- Tells a controller where a turning nozzle stands, by passing through a slotted optical sensor once a turn.
- Datum: the nozzle's axis of rotation (mm).
- It mounts on a pulley, on a flat 11.5 from the axis and 6.8 wide, in a radial M4 hole that breaks into the bore at radius 6. A shaft fills that bore and must not be touched.
- The sensor's slot is 5 wide. Its mouth is at radius 17.5 and its floor at 26.5. This part should enter the slot by at least 5.
- Speed 360 degrees a second; no load.
- It must not work loose or shift, since the needle's angle is set to it.
- 300 a year.

A round pin gives the sensor the same edge however far the thread turns, so no angle has to be set at fitting.

The pin is 3 mm thick, which leaves 1 mm on each side in the slot. Its tip reaches radius 24: it enters the slot by 6.5 mm and stays 2.5 mm off the floor.

A collar, 6 mm across and 3 mm thick, seats on the pulley's flat and fixes the depth. Below it the M4 end is 5 mm long, so it stops 0.5 mm short of the shaft. A 3 mm neck under the collar lets the thread run out and the collar sit down fully.

All of it is round, so it is turned from stainless 303 bar. There are no spanner flats; the collar is gripped with soft-jawed pliers to tighten it. That tightens it only lightly, and a dry thread could then work loose. So the pin goes in with medium-strength thread locker, which holds the thread without a hard pull on the collar. Any that runs through is wiped out of the bore before the shaft goes in, and it cures before the needle's angle is set.

The model, in CadQuery:

```python
"""Home pin. Z = 0 is the pulley's flat, 11.5 from the nozzle's axis; Z points outward along the radius. The M4 end goes in with medium-strength thread locker."""

import cadquery as cq


def to_axis(profile):
    return [(0, profile[0][1]), *profile, (0, profile[-1][1])]


HOME_PIN_PROFILE = [(1.5, -5), (2, -4.5), (2, -1.5), (1.5, -1.5), (1.5, 0), (3, 0), (3, 3), (1.5, 3), (1.5, 12.2), (1.2, 12.5)]


def make_home_pin():
    return (
        cq.Workplane("XZ")
        .polyline(to_axis(HOME_PIN_PROFILE))
        .close()
        .revolve(360, (0, 0, 0), (0, 1, 0))
    )


result = make_home_pin()
```
